Requirements for the carrier that clamps fibre and hoses beside a robot's welding head, so that they lie still at their plugs:

- It stands on two posts, 15 mm across, that rise from the head's bracket. In the carrier's plane they lie at (−45, −3) and (−29, 13). An M6 screw passes through each from the outer side.
- The 27 mm sleeve passes (−19, 62), and the bare 18 mm bundle passes (−37.8, 113.7). Both run on one line that leans 20° from y toward −x.
- Each is held by a clip on the side facing the head. One M5 screw per clip lies on the −x side, 20 mm from the line for the sleeve and 15.5 mm for the bundle.
- Pull: up to 20 N in any direction.
- Its mass counts against the robot's payload: 100 g at most.
- Weld spatter and heat from the seam nearby.
- 300 a year.

The mass limit decides most of this. A 5 mm plate of 6061-T6 weighs about 82 g: 6,100 mm² × 5 mm × 2.7 g/cm³. It is laser-cut, tapped and powder-coated.

Five millimetres still gives the M5 clip screws six turns, so no nuts are needed. The threads lie at (−37.8, 55.2) and (−52.4, 108.4).

The plate is a slim, bent bar that follows the bundle instead of filling the space between posts and clips. Its waist, just above the posts, is about 25 mm wide. A 20 N pull at the upper clip, 81 mm further on, gives 1.6 N m there and about 16 MPa. Large radii ease both sides of the waist. Past the upper clip a narrow tail runs on to y = 190.

CAD program (CadQuery, mm):

```python
"""Sleeve bar."""

import cadquery as cq

CLEAR = {6: 6.6}

CLIP_ARM = 6.5
BUNDLE_D, SLEEVE_D = 18, 27  # each as large as what it grips


def clip_screw(clip, d):
    """The screw's place for a P-clip that stands on clip, with the bundle along its y."""
    return (clip * cq.Location((d / 2 + CLIP_ARM, 0, 0))).toTuple()[0][:2]


SLEEVE_BAR_T = 5
BAR_HOLES = [(-45, -3), (-29, 13)]
BAR_LEAN = 20
BAR_CLIPS = [
    cq.Location((-19, 62, 0), (0, 0, 1), 180 + BAR_LEAN) * cq.Location((0, -up, 0))
    for up in (0, 55)
]


def outline(points, t):
    """A polygon plate; a third number rounds that corner."""
    body = cq.Workplane("XY").polyline([(x, y) for x, y, _ in points]).close().extrude(t)
    for x, y, radius in points:
        body = body.edges(cq.selectors.NearestToPointSelector((x, y, t / 2))).fillet(radius)
    return body


def sleeve_bar():
    plate = outline(
        [
            (-56, -6, 6), (-42, -15, 6), (-19, 10, 8), (-21, 36, 30),
            (-10, 58, 6), (-32, 124, 6), (-76, 128, 8), (-99, 190, 3),
            (-112, 186, 3), (-85, 112, 20), (-50, 70, 30), (-46, 30, 30),
        ],
        SLEEVE_BAR_T,
    )
    clips = [clip_screw(*row) for row in zip(BAR_CLIPS, (SLEEVE_D, BUNDLE_D))]
    return (
        plate
        .faces(">Z").workplane(origin=(0, 0, 0)).pushPoints(BAR_HOLES).hole(CLEAR[6])
        .faces(">Z").workplane(origin=(0, 0, 0)).pushPoints(clips).hole(5)
    )


result = sleeve_bar()
```
